The beam carries a measuring carriage of 19 kg, whose ram hangs 162 mm in front of the beam's centre line. Coordinates start at its left end, front face and underside.

The carriage floats on 50 mm air pads on all four sides, which need straight, hard faces 160 mm apart front to back and 65 mm apart in height. On top the pads sweep from x = 70 to 845.

Left support: M8 screws at x = 15 and 60, y = 20 and 100; 5 mm dowels at x = 38, same y. Right support, from below: M5 at x = 854, y = 18, 60 and 140, and x = 803, y = 140. The left support ends at x = 120; the leg under the right one is centred on x = 820. On top: cover posts, M6, at x = 33 and 857, y = 16; limit switches, M3, at x = 76 and 839, y = 89 and 99. An air hose comes in at the left end, runs through the rear half of the beam and leaves below at x = 820, y = 98.

Bending should stay near 10 µm. 300 a year.

Weight costs acceleration, so I want a hollow section: 8 mm walls with an 8 mm web in the middle, extruded in 6063-T6, 863 mm long. It weighs 8.7 kg; a solid bar would weigh 24 kg. With I = 2.33 million mm⁴ the carriage at mid-span bends it by 186 × 700³ / 48EI = 8 µm. The two closed cells resist the twist from the ram hanging in front, and the web halves the free width of the faces on which the upper and lower pads press.

The four outer faces are milled, ground, hard anodised and ground again, because the pads run directly on them.

On the left the M8 heads sit inside on the lower wall, reached through 15 mm holes in the top. Those holes end 2.5 mm short of the pads' sweep. On the right the pads run almost to the end, so the beam is tapped from below and their tracks on top stay unbroken. One dowel hole is a slot.

The part in OpenSCAD (millimetres):

```openscad
// Beam. Its four ground faces are the X guide.
//
// The origin lies on the underside, 360 from the left end and 60 behind the front face.

$fn = 96;
eps = 0.5;

BOTH = [-1, 1];
RAM_X = 110;
X_MEASURES = [-265, 240];
TRIP = 2;
BEAM_X = [-360, 503];
BEAM_Y = [-60, 100];            // its rear face lies under the covers
BEAM_H = 65;
BEAM_WALL = 8;
SLIM_X = 460.5;
SLIM_HOSE_Y = 38;
HOSE_WAY = 8;
HOOD_RAIL_X = [-335, 505];
HOOD_POST_Y = -44;
X_SWITCH_Y = 34;
SLIDER_L = 220;
DOWEL_D = 5;
DOWEL_SLOT = [DOWEL_D + 0.02, 1];       // width and stretch of the slot for a pair's second dowel
CLEARANCE = 9;                  // M8
COUNTERBORE = 15;               // M8

LEFT_BEAM_SCREWS = [for (x = [-345, -300], s = BOTH) [x, s * 40]];
RIGHT_BEAM_SCREWS = [[494, -42], [494, 0], [494, 80], [443, 80]];
BEAM_DOWELS = [for (s = BOTH) [-322, s * 40]];
RAIL_POSTS = [[HOOD_RAIL_X[0] + 8, HOOD_POST_Y], [HOOD_RAIL_X[1] - 8, HOOD_POST_Y]];
SWITCH_SCREWS = [for (i = [0, 1], s = BOTH)
    [RAM_X + X_MEASURES[i] + BOTH[i] * (SLIDER_L / 2 + TRIP + 17), X_SWITCH_Y + s * 5]];


module rectangle(u, v, r) {
    translate([u[0], v[0]])
        offset(r = r) offset(delta = -r)
            square([u[1] - u[0], v[1] - v[0]]);
}

module beam_section() {
    middle = (BEAM_Y[0] + BEAM_Y[1]) / 2;
    height = [BEAM_WALL, BEAM_H - BEAM_WALL];
    difference() {
        rectangle(BEAM_Y, [0, BEAM_H], 1);
        rectangle([BEAM_Y[0] + BEAM_WALL, middle - BEAM_WALL / 2], height, 3);
        rectangle([middle + BEAM_WALL / 2, BEAM_Y[1] - BEAM_WALL], height, 3);
    }
}

// Holes through the lower wall
module lower_bores(points, d) {
    for (at = points)
        translate([at[0], at[1], -eps])
            cylinder(d = d, h = BEAM_WALL + 2 * eps);
}

// Holes through the upper wall
module upper_bores(points, d) {
    translate([0, 0, BEAM_H - BEAM_WALL])
        lower_bores(points, d);
}

// Takes a pair of dowels: the first in a reamed hole, the second in a slot that points at it.
module hole_and_slot(dowels) {
    lower_bores([dowels[0]], DOWEL_D);
    hull()
        lower_bores([for (s = BOTH) dowels[1] + [0, s * DOWEL_SLOT[1] / 2]], DOWEL_SLOT[0]);
}

module beam() {
    difference() {
        translate([BEAM_X[0], 0, 0])
            rotate([90, 0, 90])
                linear_extrude(BEAM_X[1] - BEAM_X[0])
                    beam_section();

        lower_bores(LEFT_BEAM_SCREWS, CLEARANCE);
        upper_bores(LEFT_BEAM_SCREWS, COUNTERBORE);
        hole_and_slot(BEAM_DOWELS);
        lower_bores(RIGHT_BEAM_SCREWS, 5);
        upper_bores(RAIL_POSTS, 6);
        upper_bores(SWITCH_SCREWS, 3);
        lower_bores([[SLIM_X, SLIM_HOSE_Y]], HOSE_WAY);
    }
}

beam();
```
